- Closes a bearing seat in the side of a pulley housing and keeps the bearing's outer ring in place.
- Datum: shaft axis and the housing's outer face.
- Housing: round recess 33 mm in diameter and 3 mm deep; below it the bearing, 28 mm outside. Three M3 threads with countersunk mouths lie on a radius of 17.5 mm, 120 degrees apart.
- Four M4 mounting holes on a 29 mm square in the same face must stay usable.
- A 12 mm shaft turns through the middle. The bearing's inner ring and seal must not be touched.
- On some housings a plate with a pilot 20.9 mm in diameter and 0.8 mm high is centred on this part. Nothing may stand above the face.
- Load: weight of an upright shaft with its pulleys, under 5 N.
- 3,600 a year, for indoor use in dust.

The screws decide the shape. A disc wide enough to hold three whole M3 heads would reach a radius of 20.9 mm and cover the M4 holes, which begin at 18.5 mm. So the cap stays at 32.8 mm in diameter, and the screws stand on its rim: each countersunk head overlaps it by about 2.3 mm.

A drill would run off such an edge. The seats are therefore drilled and sunk as whole holes in 6061 plate, and the disc is then milled out through them.

The cap is 3 mm thick and flush with the housing. Its inner face is relieved by 0.4 mm inside a diameter of 24 mm, so of the bearing it can touch only the outer ring. The 14 mm hole clears the shaft by 1 mm all round. A recess 21 mm wide and 1 mm deep takes the pilot.

CAD program (CadQuery, mm):

```python
"""Bearing cap. Origin on the shaft axis at the cap's inner face, z outward; the housing's outer face is at z = 3."""

import math
import cadquery as cq

CAP_D, CAP_T, CAP_SCREW_R, CAP_SCREWS, CAP_RECESS, CAP_EDGE, CAP_RELIEF = 33, 3, 17.5, (0, 120, 240), 21, 0.3, 0.4
CLEAR = {3: 3.4, 4: 4.5, 5: 5.5}  # ISO 273
SUNK_HEAD = {3: 6.72, 5: 11.2}


def polar(radius, degrees, centre=(0, 0)):
    return centre[0] + radius * math.cos(math.radians(degrees)), centre[1] + radius * math.sin(math.radians(degrees))


rim = CAP_D / 2 - 0.1
part = (  # it bears on the outer ring only
    cq.Workplane("XZ")
    .polyline([(7, CAP_RELIEF), (12, CAP_RELIEF), (12, 0), (rim, 0), (rim, CAP_T - CAP_EDGE), (rim - CAP_EDGE, CAP_T), (CAP_RECESS / 2, CAP_T),
               (CAP_RECESS / 2, CAP_T - 1), (7, CAP_T - 1)])
    .close()
    .revolve(360, (0, 0), (0, 1))
    .copyWorkplane(cq.Workplane("XY", origin=(0, 0, CAP_T)))
    .pushPoints([polar(CAP_SCREW_R, a) for a in CAP_SCREWS])
    .cskHole(CLEAR[3], SUNK_HEAD[3], 90)
)

result = part
```
